Three air-driven stations must hang over a dial from behind, on one piece. Datum: worktop surface, x from the machine's middle, y from the front edge.

- Two posts end at z 80, x ±236 to ±256, y 315 to 455. Each has M8 threads at y 332 and 438 and an 8 mm dowel at 385, which goes in last, from above, when the press is centred over the dial.
- Stations stand at z 100.
- Press column: x ±25, y 267 to 307, M8 at (±16, 278) and (±16, 297), 6 mm pins at (0, 278) and (0, 297). It pulls up 109 N at y 212.
- Left mount: 50 × 64, centred on (−125, 305), turned 30° clockwise. It takes M5 screws at (−128.5, 330.5) and (−100.8, 314.5), a 6 mm pin at (−137.6, 320.7) and a diamond pin with an 8 mm shank at (−104.7, 301.7). A 14 mm coupling passes down at (−129, 298).
- Right head: a 160 mm guide rail from (72, 315) toward the rear left at 45°. A 40 mm wide column hangs 10 mm before its start and moves away. A side block on the column's front left side, z 80 to 105, reaches 2 mm nearer the rail. The rail takes four M3 screws, 40 mm apart, the first 20 mm from its start.
- Also on top: the transfer cylinder's block, M4 from below at (56.4, 371.5) and (66.3, 381.4); three hood posts, M5 from below at (238, 354), (−165, 444) and (30, 484); a switch bracket, M4 threads at (−221, 366) and (−205, 366); an ejector, M3 threads at (−187, 372) and (−173, 372).

Stiffness matters. Two a year.

All three stations have to keep their places to the dial, so they share one plate of 6061-T6, milled on both sides. The gap between posts and stations fixes its thickness at 20 mm. Over 492 mm between post screws, a section 185 mm deep bends 109 × 492³ / (48 × 69,000 × 123,000) = 0.03 mm under the press; twist adds about 0.04 mm at y 212.

The rear part is a 512 mm wide rectangle from y 315 to 500. From it a nose reaches forward to y 267, just under the press column's front. Its left flank follows the left mount's 30°, and its right flank the transfer's 45°, 3 mm behind the moving column and 1 mm behind its side block. Inner corners have a 7 mm radius for the cutter.

An 18 mm hole lets the 14 mm coupling through. The M8 heads over the posts and under the press column are sunk 8.6 mm. The left mount and the guide rail get threads from above. The two 8 mm holes over the posts are drawn finished, but are reamed last, through the bridge into the posts, with the punch centred over a nest of the locked dial. The 9 mm screw holes leave 0.5 mm each way for that.

The model, in build123d:

```python
"""Bridge."""

import math
from collections import namedtuple
from functools import cache
from itertools import product as combinations
from typing import NamedTuple
from build123d import *

UP = (0, 0, 1)
DOWN = (0, 0, -1)
RIGHTWARD = (1, 0, 0)
REAR = (0, 1, 0)
PITCH = {3: 0.5, 4: 0.7, 5: 0.8, 6: 1, 8: 1.25, 10: 1.5, 12: 1.75}  # ISO 261
CLEARANCE = {3: 3.4, 4: 4.5, 5: 5.5, 6: 6.6, 8: 9}  # ISO 273
COUNTERBORE = {3: 6.5, 4: 8, 5: 10, 6: 11, 8: 15}  # DIN 974
FLAT_HEAD = 2.24  # ISO 10642: head over shank
DIAMOND_PINS = {6: (8, 9, 8), 8: (10, 10, 10)}  # for each hole: the shank's diameter and length, and the head's length
Extent = namedtuple("Extent", "x y z")  # each a pair, low and high
Fold = namedtuple("Fold", "t r width legs angles")  # bent sheet: straight legs, and the angles between them
Guide = namedtuple("Guide", "size rail_high length first pitch wide high long holes thread")


class Screws(NamedTuple):
    """A set of like screws or dowels. The points lie where the two pieces meet, out is the way to the heads, and grip is the length under a head."""

    head: str
    m: float
    length: float
    grip: float
    frame: Location
    points: list
    out: tuple
    diamond: bool = False  # the last of these dowels is a diamond pin

    @property
    def piece(self):
        return f"Dowel {self.m}x{self.length}" if self.head == "dowel" else f"{self.head.title()} screw M{self.m}x{self.length}"

    def seen_from(self, frame):
        """The points and the way out, in another frame."""
        change = frame.inverse() * self.frame
        return [point(change, p) for p in self.points], direction(change, self.out)


def point(frame, p):
    return (frame * Pos(*p)).position


def direction(frame, way):
    return point(frame, way) - frame.position


def facing(origin, normal, x_dir=None):
    """A place whose z axis is the normal."""
    return Plane(origin=origin, x_dir=x_dir, z_dir=normal).location


def pair(half):
    return (-half, half)


def span(sizes):
    return sizes[1] - sizes[0]


def middle(sizes):
    return (sizes[0] + sizes[1]) / 2


def grid(*axes):
    """All points with these coordinates; each is one number or several."""
    return list(combinations(*(a if isinstance(a, (tuple, list, range)) else (a,) for a in axes)))


def polar(radius, angle, z=0):
    return (radius * math.cos(math.radians(angle)), radius * math.sin(math.radians(angle)), z)


def guide_holes(guide):
    return [guide.first + k * guide.pitch for k in range(4)]


HEIGHT = 800
WORKTOP_T = 6.35
APRON_H = 125
SHEET_T = 3.04
TABLE = Pos(Z=HEIGHT)  # on the worktop
TUBE = 35
TUBE_WALL = 3
SLEEVE_HOLE = 14.5
DIAL_Y = 340
DIAL = TABLE * Pos(Y=DIAL_Y)
NEST_R = 128
GUIDE_15 = Guide(15, 10, 160, 20, 40, 32, 16, 59, 25, 4)  # MGN15H
GUIDE_12 = Guide(12, 8, 95, 10, 25, 27, 13, 45, 20, 3.5)  # MGN12H
RAIL_BORE_DEPTH = 4.5
ROD_OUT = 38
NOSE_WALL = 12
COUPLING = (14, 25)
COUPLING_DEPTH = 8


def rail_screws(guide, frame):
    return Screws("cap", 3, guide.rail_high + 2, guide.rail_high - RAIL_BORE_DEPTH, frame, grid(guide_holes(guide), 0, 0), UP)


PRESS = DIAL * Pos(*polar(NEST_R, 270))
RAM = Extent(pair(31), (12, 24), (84, 184))
BACK_PLATE = Extent((-47, 37), (RAM.y[1] + GUIDE_15.high, 55), (78, 358))
PRESS_COLUMN = Extent(pair(25), (BACK_PLATE.y[1], 95), (100, 246))
COLUMN_SCREWS = Screws("cap", 8, 25, 11.4, PRESS, grid(pair(16), (66, 85), PRESS_COLUMN.z[0]), DOWN)
COLUMN_DOWELS = Screws("dowel", 6, 20, 11, PRESS, grid(0, (66, 85), PRESS_COLUMN.z[0]), DOWN, diamond=True)
LEFT = DIAL * Pos(*polar(NEST_R, 195)) * Rot(Z=-30)  # y along the chord to the nest six steps away
BEAM = Extent(pair(8), (-62, 191), (26, 40))
SLIDE_PLATE = Extent(pair(21), (-59, -47), (BEAM.z[1] - 2, 160))
LEFT_FOOT = Extent(pair(25), (SLIDE_PLATE.y[1] + GUIDE_12.high, 30), (100, 120))
LEFT_ROD_Y = -10
LEFT_FOOT_SCREWS = Screws("cap", 5, 25, 14.6, LEFT, grid(pair(16), 18, LEFT_FOOT.z[0]), UP)
LEFT_FOOT_DOWELS = Screws("dowel", 6, 20, 11, LEFT, grid(pair(19), 5, LEFT_FOOT.z[0]), UP, diamond=True)
RIGHT = DIAL * Pos(*polar(NEST_R, 330)) * Rot(Z=45)  # the transfer goes out along -y
CARRIAGE = Extent(pair(22), (-14, 20), (42, 92))
RIGHT_COLUMN = Extent(pair(20), (CARRIAGE.y[1] + GUIDE_12.high, 45), (40, 192))
TRANSFER_RAIL = RIGHT * facing((0, 55, 100), UP, REAR)
TRANSFER_RAIL_SCREWS = rail_screws(GUIDE_15, TRANSFER_RAIL)
SLED_LUG = Extent((20, 46), (RIGHT_COLUMN.y[1], 57), (116, 128))
TRANSFER_NOSE_Y = SLED_LUG.y[1] + COUPLING[1] - COUPLING_DEPTH + ROD_OUT
NOSE_BLOCK = Extent((23, 49), (TRANSFER_NOSE_Y - NOSE_WALL, TRANSFER_NOSE_Y), (100, 136))
NOSE_BLOCK_SCREWS = Screws("cap", 4, 20, 13.6, RIGHT, grid((29, 43), middle(NOSE_BLOCK.y), NOSE_BLOCK.z[0]), DOWN)
BRIDGE = Extent(pair(256), (315, 500), (80, 100))
BRIDGE_POST = Extent((236, BRIDGE.x[1]), (BRIDGE.y[0], 455), (-WORKTOP_T - APRON_H, BRIDGE.z[0]))  # the right one
POST_PLACES = [TABLE, TABLE * Pos(X=-sum(BRIDGE_POST.x))]
POST_HOLE_Y = (332, 438)
BRIDGE_SCREWS = [Screws("cap", 8, 25, 11.4, at, grid(middle(BRIDGE_POST.x), POST_HOLE_Y, BRIDGE.z[0]), UP) for at in POST_PLACES]
BRIDGE_DOWELS = [Screws("dowel", 8, 28, 18, at, [(middle(BRIDGE_POST.x), middle(POST_HOLE_Y), BRIDGE.z[0])], UP) for at in POST_PLACES]
LEFT_FACET_Y, RIGHT_FACET = -30, (26, 48)
COUPLING_WAY_D = 18
SWITCH_BRACKET = Fold(SHEET_T, 4, 33, (26, 61), (90,))
SWITCH_BRACKET_PLACE = TABLE * Pos(-213, 357, BRIDGE.z[1])
SWITCH_BRACKET_SCREWS = Screws("button", 4, 10, SWITCH_BRACKET.t, SWITCH_BRACKET_PLACE, grid(pair(8), 9, 0), UP)
EJECTOR, EJECTOR_SIZE = TABLE * Pos(-180, 372, BRIDGE.z[1]), (22, 44, 20)
EJECTOR_SCREWS = Screws("cap", 3, 25, EJECTOR_SIZE[2], EJECTOR, grid(pair(7), 0, 0), UP)
HOOD_POSTS = [(238, 354), (-165, 444), (30, 484)]
HOOD_POST_SCREWS = Screws("cap", 5, 25, 14.6, TABLE, [(x, y, BRIDGE.z[1]) for x, y in HOOD_POSTS], DOWN)
Cut = namedtuple("Cut", "how d depth")  # how: drill, flat, sink, tap, ream or bore; depth from the mouth
Drilling = namedtuple("Drilling", "cuts through lead pitch", defaults=(False, 0, None))


def plain(d, depth):
    return Drilling((Cut("drill", d, depth),), True)


def tapped(m, depth, through=False, pitch=None):
    pitch = pitch or PITCH[m]
    core = round(m - pitch + 0.01, 1)
    return Drilling((Cut("tap", m, depth), Cut("drill", core, depth if through else round(depth + 3 * pitch, 1))), through, 0, pitch)


def reamed(d, depth, through=False):
    return Drilling((Cut("ream", d, depth), Cut("drill", d - (0.5 if d > 13 else 0.2 if through else 0.1), depth if through else depth + 1)), through, 0.3)


@cache
def hole_shape(drilling):
    first = drilling.cuts[0]
    outline, reached = [(0, 0), (first.d / 2 + drilling.lead, 0)], drilling.lead
    for cut in drilling.cuts:
        if cut.how == "sink":
            reached = cut.depth
        elif cut.depth > reached:
            outline += [(cut.d / 2, -reached), (cut.d / 2, -cut.depth)]
            reached = cut.depth
    with BuildPart() as hole:
        turned(list(dict.fromkeys(outline + [(0, -reached)])))
    return hole.part


class HoleTable:
    """Puts the holes into a piece that stands in the given frame, and lists them as its drawing does."""

    def __init__(self, builder, frame=Location()):
        self.builder, self.frame, self.blank, self.rows = builder, frame, builder.part, []

    def add(self, drilling, mouths, normal):
        shape = hole_shape(drilling)
        with Locations(*(facing(mouth, normal) for mouth in mouths)):
            add(shape, mode=Mode.SUBTRACT)
        self.rows += [(drilling, Vector(mouth), Vector(normal)) for mouth in mouths]

    def clear(self, screws, t, only=slice(None)):
        """The holes that these screws pass, in a wall t thick."""
        points, out = screws.seen_from(self.frame)
        shank = Cut("drill", CLEARANCE[screws.m], t)
        if screws.head == "dowel":
            drilling = reamed(screws.m, t, True)
        elif screws.head == "flat":
            head = round(FLAT_HEAD * screws.m + 0.1, 1)
            drilling = Drilling((Cut("sink", head, (head - shank.d) / 2), shank), True)
        elif screws.grip < t - 0.01:
            drilling = Drilling((Cut("flat", COUNTERBORE[screws.m], round(t - screws.grip, 2)), shank), True)
        else:
            drilling = Drilling((shank,), True)
        self.add(drilling, [p + out * t for p in points[only]], out)

    def tap(self, screws, t=None, only=slice(None)):
        """The holes that hold these screws or dowels: blind, or through a wall t thick."""
        points, out = screws.seen_from(self.frame)
        inside = screws.length - screws.grip
        if screws.diamond:
            d, shank, _ = DIAMOND_PINS[screws.m]
            self.add(Drilling((Cut("ream", d, shank), Cut("drill", d - 0.2, shank + 1)), lead=0.3), [points.pop()], out)
        if not points:
            return
        if screws.head == "dowel":
            drilling = reamed(screws.m, t or inside + 1, bool(t))
        else:
            drilling = tapped(screws.m, t or math.ceil(inside + 1.5 * PITCH[screws.m]), bool(t))
        self.add(drilling, points[only], out)

    def sleeve(self, bolts, only=slice(None)):
        """Through a tube: wide in the near wall for the sleeve, and to the bolt's size in the far one."""
        points, out = bolts.seen_from(self.frame)
        self.add(Drilling((Cut("drill", SLEEVE_HOLE, TUBE_WALL), Cut("drill", CLEARANCE[bolts.m], TUBE)), True), [p + out * TUBE for p in points[only]], out)

    def behind(self, bolts, t, d=None):
        """The holes of the piece that lies between the joint and the nuts."""
        points, out = bolts.seen_from(self.frame)
        self.add(plain(d or CLEARANCE[bolts.m], t), points, out)

    def set_screws(self, screws, wall, into_bore=True):
        """Tapped holes through a wall, and a little way on into the bore that they meet."""
        points, out = screws.seen_from(self.frame)
        self.add(tapped(screws.m, wall + 2.2) if into_bore else tapped(screws.m, wall, True), [p + out * wall for p in points], out)

    def finished(self, **notes):
        part = self.builder.part
        vars(part).update(blank=self.blank, holes=self.rows, **notes)
        return part


def prism(outline, z, radius=0, plane=Plane.XY, mode=Mode.ADD):
    with BuildSketch(plane.offset(z[0])) as sketch:
        Polygon(*outline, align=None)
        if radius:
            fillet(sketch.vertices(), radius)
    extrude(sketch.sketch, span(z), dir=plane.z_dir, mode=mode)


def turned(outline, mode=Mode.ADD):
    """Revolves an outline of (radius, z) about z."""
    with BuildSketch(Plane.XZ) as sketch:
        Polygon(*outline, align=None)
    revolve(sketch.sketch, Axis.Z, mode=mode)


def crossing(frame, local_y, y):
    """Where the line y = local_y of a turned frame meets the machine's line y."""
    start, way = point(frame, (0, local_y, 0)), direction(frame, RIGHTWARD)
    return (start.X + way.X * (y - start.Y) / way.Y, y)


@cache
def make_bridge():
    """Its nose reaches over the dial, with a face for each station."""
    front, nose, t = BRIDGE.y[0], point(PRESS, (0, BACK_PLATE.y[1], 0)).Y + 0.2, span(BRIDGE.z)
    notch = point(RIGHT, (*RIGHT_FACET, 0))
    outline = [
        (BRIDGE.x[0], front), crossing(LEFT, LEFT_FACET_Y, front), crossing(LEFT, LEFT_FACET_Y, nose), crossing(RIGHT, RIGHT_FACET[1], nose), (notch.X, notch.Y),
        (notch.X + notch.Y - front, front), (BRIDGE.x[1], front), (BRIDGE.x[1], BRIDGE.y[1]), (BRIDGE.x[0], BRIDGE.y[1])]
    with BuildPart() as bridge:
        prism(outline, BRIDGE.z)
        fillet([edge for edge in bridge.edges().filter_by(Axis.Z) if abs(edge.center().X) < BRIDGE.x[1] - 1], 7)
        holes = HoleTable(bridge, TABLE)
        way = point(LEFT, (0, LEFT_ROD_Y, 0))
        holes.add(plain(COUPLING_WAY_D, t), [(way.X, way.Y, BRIDGE.z[1])], UP)
        for screws in (*BRIDGE_SCREWS, *BRIDGE_DOWELS, COLUMN_SCREWS, COLUMN_DOWELS, NOSE_BLOCK_SCREWS, HOOD_POST_SCREWS):
            holes.clear(screws, t)
        for screws in (LEFT_FOOT_SCREWS, LEFT_FOOT_DOWELS, TRANSFER_RAIL_SCREWS, SWITCH_BRACKET_SCREWS, EJECTOR_SCREWS):
            holes.tap(screws)
    return holes.finished()


result = make_bridge()
```
